Spray and rinse water get into a drone's canopy from below, under its skirt and through the skirt's notches for the arms. They must not rise between the skirt and the top plate, because an open hatch in the middle of the plate leads down to the electronics. Design the seal between the two; 200 a year.

Datum is the plate's centre and top face, with x along one arm. The plate has twelve sides: flats 159 mm out toward the six arms, and 156 mm out between them, with corners rounded at 6 mm. The skirt's inside stands about 1.7 mm beyond the plate's edge all round. Its notches for the arms end 1 mm below the plate's top.

Screw heads 7 mm across stand on the plate. Their centres are 149 mm out along each arm and 17 mm to each side of it, and 146 mm out midway between arms. Two aerials, 8 mm across, stand at x = ±153, y = -31. The canopy comes off straight upward for service and must go back without care.

A seal at the plate's edge would meet the arm notches, so this one lies on top of the plate, above them. It is a flat ring of closed-cell foam, 4 mm thick, stuck down along the edge. A steel-rule die cuts it in one stroke, and such a die is cheap enough for 200 a year.

The ring overhangs the plate by 2.8 mm. The skirt leaves 1.7 mm, so it squeezes the overhang by about 1.1 mm. That closes the gap and still lets the canopy slide on from above.

Inward, the ring covers 5 mm of plate for the adhesive. That stops 1.5 mm short of the screw heads. The aerials bite into its inner edge, so two 8 mm holes are cut there; 4.8 mm of foam remains outside each.

The model, in build123d:

```python
"""Canopy seal. On the top plate, above the notches; the canopy's skirt squeezes its overhang by about two fifths"""

from math import cos, radians, sin
from build123d import *

BEARINGS = range(0, 360, 60)
PLATE_ARM = 159
PLATE_PANEL = 156
WIPER_T, WIPER_OUT = 4, 2.8  # the canopy's seal, and how far it overhangs the top plate
AERIAL_X = 153
AERIAL_Y = -31
AERIAL_D = 8
SEAL_W = 5
UP = (Align.CENTER, Align.CENTER, Align.MIN)


def bore(d, at, way, depth):
    """A round hole in the piece being built, from a point along a direction."""
    with Locations(Plane(at, z_dir=way)):
        Cylinder(d / 2, depth, align=UP, mode=Mode.SUBTRACT)


def twelve_sided(arm, panel):
    """The body's plan: six flats that face the arms and six panels between them."""
    half = (panel - arm * cos(radians(30))) / sin(radians(30))
    with BuildSketch() as plan:
        Polygon(*[Vector(arm, y).rotate(Axis.Z, b) for b in BEARINGS for y in (-half, half)], align=None)
        fillet(plan.vertices(), 6)
    return plan.sketch


AERIALS = [(-AERIAL_X, AERIAL_Y), (AERIAL_X, AERIAL_Y)]


def edge_seal(overhang, thickness):
    """A ring of closed-cell foam, stuck along a plate's edge."""
    with BuildPart() as seal:
        with BuildSketch():
            add(twelve_sided(PLATE_ARM + overhang, PLATE_PANEL + overhang))
            add(twelve_sided(PLATE_ARM - SEAL_W, PLATE_PANEL - SEAL_W), mode=Mode.SUBTRACT)
        extrude(amount=thickness)
    return seal.part


with BuildPart() as seal:
    add(edge_seal(WIPER_OUT, WIPER_T))
    for x, y in AERIALS:
        bore(AERIAL_D, (x, y, 0), (0, 0, 1), WIPER_T)

result = seal.part
```
